Design the link between a robot's tool plate and its long vacuum cup. It must bring the vacuum from one to the other.

Datum: the plate's centre, x along it.
- Plate above: 200 x 56 mm, flat. A 5 mm vacuum hole at x = 0 and a 3 mm gauge hole at x = -58.5 open in its underside. M3 threads, 6.5 mm deep, at x = -88, -35, 35, 85 and y = ±9.
- Cup below: an aluminium back 43 mm wide, held by two hollow G1/8 screws at x = ±60. They reach 7 mm beyond the back.
- Vacuum 0.7 bar. The joint to the plate is closed with sealant and must be parted again for cleaning.
- Loads: 6 kg hanging, 140 N sideways.
- Room: 210 x 56 mm. Keep it light.
- 120 a year.

Long cross-drilled passages would need plugs. Instead I mill an open groove in the top face, 4 mm wide and 2 mm deep, and let the plate close it. It runs from x = -62 to 62, so it passes under both of the plate's holes and meets both cup threads.

The bar is 6061, 194 x 27 mm and 10 mm thick. Under the groove 8 mm remain for the G1/8 threads, so the 7 mm screws end 1 mm short of it and can't block the air. Eight M3 screws from below press the sealed joint together in pairs along its length. Their heads are sunk 3.5 mm, clear of the cup's back.

Sealant holds hard, so one end of the bar stands 2 mm beyond the plate. A slot 1.5 mm deep there runs 3 mm under the plate's edge, and a blade in it parts the joint without marking the sealing faces.

CAD program (CadQuery, mm):

```python
"""Cup bar."""

import cadquery as cq

G1_8 = 9.728  # pipe thread G1/8
CLEAR = {2.5: 2.9, 3: 3.4, 4: 4.5, 5: 5.5, 6: 6.6, 8: 9}

TOOL_L = 200
CUP_BAR_X, CUP_BAR_W = (-102, 92), 27
PRY_SLOT_L, PRY_SLOT = 10, (6, 1.5)  # a blade goes in here to part the sealed joint
CUP_BAR_T, CUP_X, GALLERY = 10, 60, (4, 2)
CUP_BAR_SCREWS = [(x, y) for y in (-9, 9) for x in (-88, -35, 35, 85)]

underside = cq.Workplane(cq.Plane(origin=(0, 0, -CUP_BAR_T), xDir=(1, 0, 0), normal=(0, 0, -1)))

bar = (
    cq.Workplane("XY")
    .moveTo(sum(CUP_BAR_X) / 2, 0)
    .rect(CUP_BAR_X[1] - CUP_BAR_X[0], CUP_BAR_W)
    .extrude(-CUP_BAR_T)
    # vacuum gallery, closed by the plate over flange sealant
    .pushPoints([(0, 0)])
    .slot2D(2 * CUP_X + GALLERY[0], GALLERY[0])
    .cutBlind(-GALLERY[1])
    .pushPoints([(-TOOL_L / 2, 0)])
    .slot2D(PRY_SLOT_L + PRY_SLOT[0], PRY_SLOT[0], 90)
    .cutBlind(-PRY_SLOT[1])
    # cups G1/8
    .pushPoints([(-CUP_X, 0), (CUP_X, 0)])
    .hole(G1_8)
    # fixing screws, heads sunk in the underside
    .copyWorkplane(underside)
    .pushPoints(CUP_BAR_SCREWS)
    .cboreHole(CLEAR[3], 6, 3.5)
)

result = bar
```
